Under the bed of a wafer grinder, this plate carries the servo gearbox that turns the chuck through an endless toothed belt, with a peak of 27 N m at the chuck's 60-tooth pulley of 95.5 mm pitch diameter. From the chuck's axis, it hangs on M10 bolts with spacers of 30 mm diameter, 75 mm to either side and 165 and 272 mm back; the belt wants the gearbox 186 mm back, with travel to loop it on and tighten it, and runs 40 mm over the gearbox's mounting face, which has an 80 mm spigot 10 mm high and four holes for M6 on a 100 mm circle. A rotary joint of 44 mm diameter hangs on the chuck's axis and comes out downward, and its stay is screwed to the plate with two M5 screws, 12 mm to either side and 115 mm back. So is the guard under the pulleys, 38 mm to either side and 115 mm back, while the guard over the belt is held by two M4 screws that pass through the plate from below, 30 mm to either side and 280 mm back. The space is dry, and 40 plates are made a year.

Belt tension is set by sliding the whole plate. Its four slots are 11 mm wide and give 5 mm of travel either way; slid fully in, it frees about 10 mm of belt to loop over the pulleys. Two blocks, screwed on behind the front spacers, hold bolts that push against these and draw the belt tight.

The plate is 200 mm wide and runs from 103 to 295 mm behind the axis. That keeps it clear of the rotary joint, while its front edge still takes the stay's screws.

It is 12 mm thick, which swallows the gearbox's 10 mm spigot and gives the M6 screws two diameters of thread. The belt pulls with 27 N m / 0.0477 m = 566 N, 34 mm above the plate's middle. These 19 N m bend the weakest section, about 104 mm wide, with some 8 MPa before pretension.

C45 ground plate is flat as bought, so it is only cut to shape, bored for the spigot, drilled, tapped and blackened.

CAD program (CadQuery, mm):

```python
"""Drive plate."""

import math
import cadquery as cq

MOTOR_PLATE_T = 12
BELT_PITCH = 5
BELT_TEETH = 120
BIG_TEETH = 60
SMALL_TEETH = 30
BIG_R, SMALL_R = (teeth * BELT_PITCH / (2 * math.pi) for teeth in (BIG_TEETH, SMALL_TEETH))
BELT_FREE = (BELT_TEETH - (BIG_TEETH + SMALL_TEETH) / 2) * BELT_PITCH / 4
BELT_CENTRES = BELT_FREE + math.sqrt(BELT_FREE**2 - (BIG_R - SMALL_R) ** 2 / 2)
DRIVE_POSTS = [(x, y) for x in (-75, 75) for y in (165, 272)]
DRIVE_PLATE = (200, 103, 295)
TENSIONERS = [(x, y + 33) for x, y in DRIVE_POSTS[::2]]
TENSIONER_SCREWS = (-12, 12)
TAKE_UP = 10
GUARD_SCREWS = [(-30, 280), (30, 280)]
PULLEY_GUARD_SCREWS = [(-38, 115), (38, 115)]
STAY_SCREWS = [(-12, 115), (12, 115)]
CHUCK_GEAR = dict(square=90, circle=100, screw=6, spigot=80, rise=10, flange=8, shaft=22, out=48, key=6, length=97, ratio=5)
CLEAR = {3: 3.4, 4: 4.5, 5: 5.5, 6: 6.6, 8: 9, 10: 11, 12: 13.5, 16: 17.5}  # ISO 273


def gearbox_seat(body, gear, y=0):
    return (
        body.faces(">Z")
        .workplane(origin=(0, y, MOTOR_PLATE_T))
        .hole(gear["spigot"])
        .polarArray(gear["circle"] / 2, 45, 360, 4)
        .hole(gear["screw"])
    )


width, y0, y1 = DRIVE_PLATE
plate = (
    cq.Workplane("XY")
    .box(width, y1 - y0, MOTOR_PLATE_T, centered=(True, False, False))
    .translate((0, y0, 0))
    .edges("|Z")
    .fillet(8)
)
plate = gearbox_seat(plate, CHUCK_GEAR, BELT_CENTRES)
plate = (
    plate.faces(">Z")
    .workplane(origin=(0, 0, MOTOR_PLATE_T))
    # slots to tension the belt
    .pushPoints(DRIVE_POSTS)
    .slot2D(TAKE_UP + CLEAR[10], CLEAR[10], 90)
    .cutThruAll()
    .pushPoints(STAY_SCREWS + PULLEY_GUARD_SCREWS + [(x + u, y) for x, y in TENSIONERS for u in TENSIONER_SCREWS])
    .hole(5)
    .pushPoints(GUARD_SCREWS)
    .hole(CLEAR[4])
)

result = plate
```
